Over a cart's steered wheel we want a lid that a fitter can take off without touching the covers beside it. Coordinates are in mm from the cart's centre.

- Neighbouring covers end at x = 1,119 and y = 384.
- The body panels' top flanges reach in to x = 1,612 and y = 962. They stop at y = 869 and x = 1,519, short of the corner.
- The body's corner is cut from (1,660, 905) to (1,555, 1,010). The corner's folded sheet ends just under the lid and must be covered.
- M6 threads in the frame: (1,440, 403), (1,440, 948), (1,598, 403) and (1,598, 775). They can be a few tenths out.
- The frame supports the lid from below along its sides. The flanges are 3 mm thick and the top should be flush.
- A lifting deck comes down to 25 mm above.
- 40 a year.

A flat sheet does this job. It is supported along its sides, so it needs no folds, and 3 mm brings it flush with the flanges. It weighs about 7 kg, which one person can lift off.

The outline keeps 1 to 2 mm from its neighbours. Where the flanges stop short, the sheet runs on to the body's edge and follows the 45° cut, so it covers the corner sheet's top edge in the same piece. A separate corner cap would mean more screws and another seam for dirt.

Four M6 screws hold it. The holes are 7.5 mm, which lets each screw move about 0.75 mm either way and takes up the scatter of threads in a welded frame. Button heads would stand 3.3 mm high, well below the lowered deck.

It is laser-cut from S235 and powder-coated. One program cuts outline and holes together, with no tooling.

The model, in build123d:

```python
"""Wheel cover."""

from build123d import *

BODY_X, BODY_Y, BODY_CUT = 1660, 1010, 105  # half length, half width, corner cut
SKIN_T = 3
SKIN_FLANGE = 48
SEAM = 1
CORNER_FLANGE = 35
SIDE_HALF, END_HALF = BODY_X - BODY_CUT - CORNER_FLANGE, BODY_Y - BODY_CUT - CORNER_FLANGE
END_POST = 385
COVER_SCREW_IN = 62
COVER_SCREW_OFF = 18
COVER_HOLE = 7.5  # takes up the scatter of the M6 threads in the welded frame
COVER_SCREW_X, COVER_SCREW_Y = (-1440, -720, 0, 720, 1440), 775
COVER_SEAM_X = 1120  # the covers over the wheels come off by themselves
LONG_Y = END_POST
DOWN = (Align.CENTER, Align.CENTER, Align.MAX)


def level(z):
    return Plane.XY.offset(z)


def outline(points, plane=Plane.XY):
    """A sketch through corners (x, y), or (x, y, radius) where they are rounded."""
    turn = sum(a[0] * b[1] - b[0] * a[1] for a, b in zip(points, [*points[1:], points[0]]))
    with BuildSketch(plane) as sketch:
        Polygon(*[p[:2] for p in (points if turn > 0 else points[::-1])], align=None)
        for x, y, radius in (p for p in points if len(p) == 3):
            fillet(sketch.vertices().sort_by_distance((x, y, 0))[0], radius)
    return sketch.sketch


def holes(plane, points, diameter, depth):
    with Locations(plane), Locations(*points):
        Cylinder(diameter / 2, depth, align=DOWN, mode=Mode.SUBTRACT)


COVER_ROWS = (LONG_Y + COVER_SCREW_OFF, BODY_Y - COVER_SCREW_IN)
WHEEL_COVER_SCREWS = [*[(COVER_SCREW_X[-1], y) for y in COVER_ROWS], *[(BODY_X - COVER_SCREW_IN, y) for y in (COVER_ROWS[0], COVER_SCREW_Y)]]
COVER_X, COVER_Y = BODY_X - SKIN_FLANGE - SEAM, BODY_Y - SKIN_FLANGE - SEAM


def wheel_cover_blank(side):
    corners = [(COVER_SEAM_X, LONG_Y + SEAM), (COVER_X, LONG_Y + SEAM), (COVER_X, END_HALF), (BODY_X, END_HALF), (BODY_X, BODY_Y - BODY_CUT),
               (BODY_X - BODY_CUT, BODY_Y), (SIDE_HALF, BODY_Y), (SIDE_HALF, COVER_Y), (COVER_SEAM_X, COVER_Y)]
    extrude(outline([(side * x, y) for x, y in corners]), SKIN_T)
    holes(level(SKIN_T), [(side * x, y) for x, y in WHEEL_COVER_SCREWS], COVER_HOLE, SKIN_T)


with BuildPart() as cover:
    wheel_cover_blank(1)

result = cover.part
```
